A thermal cycler on a robot's deck has a moving outer cover that keeps fingers away from a platen at 105 °C. It is visible, and wiped with 70% alcohol. Yearly need: 300.

Datum: deck top, below the platen's centre, cover back; y to the rear.

- A steel yoke moves it 130 forward. The yoke's outer faces are at x = ±77 and its top is 38 high. It has M3 threads at y = 5.5 and 88.5, 28 high.
- An insulating carrier inside reaches y = -48 and is 37.5 high. It is open below: the platen's bare underside is level with its lower edge, 17.5 high, and reaches from y = -38 to 38.
- Going forward, the cover and the platen pass over a sample plate up to 15 high.
- The cover slides over a bezel 6 high. Going forward, it passes over two posts at x = ±69, 8 in diameter and 28 high.
- A return spring of 13.2 mm inside diameter pushes rearwards on the cover at y = 104, on the centre line, 27.5 high. Its force is at most about 10 N.
- Room with the cover back: x from -95 to 107, y from -54.5 to 120.5, height 52.

This is a visible shell with light loads, needed 300 times a year. I cast it in polyurethane in a silicone mould and paint it. A steel injection tool would not pay, and casting forms the bosses and the spring seat in one piece.

The shell is 174 x 167 x 34 mm with 3 mm walls, 2 mm at the front. Its lower edge runs 2 above the bezel, and its roof clears the carrier by 1.5. A 3 mm front wall would clear the carrier by only 0.5, and the play in the screw holes (0.2) and the casting's tolerance (about 0.3) can use that up. So this wall is thinned from inside to 2 mm (1.8 at its rounded top edge), for a gap of 1.5. At least 1 is left, and it does not touch the part that holds the hot platen.

The front wall is cut away over a width of 154, up to 30 above the deck. The two posts pass through with 2 mm above them and 4 beside.

From the front, the cover alone does not keep fingers off the platen. A gap 17.5 high stays open under the carrier (11.5 over the bezel), and the bare platen begins 13.5 behind the cover's front. A fixed wall cannot close it, because the sample plate passes there. So I ask the designer of the robot's controls to keep the door locked until the thermistor in the platen's heater reads below 55 °C; the user may have to wait for that after a run. The door's spring bolts also hold without power, but a key can free them. For that case the cover carries a hot-surface sign (ISO 7010 W017) 25 mm high, on the roof at the front edge. It is a polyester label printed under a clear film, which stands wiping with 70% alcohol.

Four bosses fill the 7 mm between the side walls and the yoke. Screws go in from the sides, with their heads seated 5 mm below the outer face, so nothing sticks out as it slides.

At the rear, a block joined to roof and wall takes the return spring. A 12 mm spigot, 3 long, keeps the spring centred.

CAD program (CadQuery, mm):

```python
"""Heated cover, in its back position. The deck top is at z = 172 and the platen's centre at y = 116.5."""

import cadquery as cq

SIDES = (-1, 1)
COVER_HALF, COVER_TRAVEL, YOKE_X = 87, 130, 77
CAM_RUN = 13.5
PLATEN_Y = COVER_TRAVEL - CAM_RUN
PLATEN_Z = 189.5
RETURN_SEATS = (PLATEN_Y + 52, PLATEN_Y + 104)
RETURN_Z = PLATEN_Z + 10
COVER_RIBS = (122, 205)
SCREW_X = YOKE_X + 5
SCREWS = [(y, 200) for y in COVER_RIBS]


def block(x0, x1, y0, y1, z0, z1):
    return cq.Workplane("XY", origin=(x0, y0, z0)).box(x1 - x0, y1 - y0, z1 - z0, centered=False)


body = block(-COVER_HALF, COVER_HALF, 65, 232, 180, 214).edges("|Z").fillet(5)
body = body.faces(">Z").edges().fillet(4)  # the hot-surface sign is stuck on the flat roof, at the front
# The front wall is only 2 thick, to clear the platen's carrier by 1.5
body = body.cut(block(3 - COVER_HALF, COVER_HALF - 3, 67, 229, 180, 211).edges("|Z").fillet(2))
body = body.cut(block(-YOKE_X, YOKE_X, 60, 70, 170, 202).edges("|Y").fillet(3))

ribs = (
    cq.Workplane("XY", origin=(0, 0, 194))
    .pushPoints([(s * (YOKE_X + 4), y) for s in SIDES for y in COVER_RIBS])
    .rect(8, 11)
    .extrude(212 - 194)
)
body = body.union(ribs)

for s in SIDES:
    heads = cq.Workplane("YZ", origin=(s * SCREW_X, 0, 0)).pushPoints(SCREWS).circle(6 / 2).extrude(s * 6)
    body = body.cut(heads)
body = body.cut(cq.Workplane("YZ").pushPoints(SCREWS).circle(3.4 / 2).extrude(SCREW_X, both=True))

body = body.union(block(-9, 9, RETURN_SEATS[1], 230, RETURN_Z - 9, 212))  # spring seat
spigot = cq.Workplane("XZ", origin=(0, RETURN_SEATS[1], RETURN_Z)).circle(12 / 2).extrude(3)
body = body.union(spigot)

result = body
```
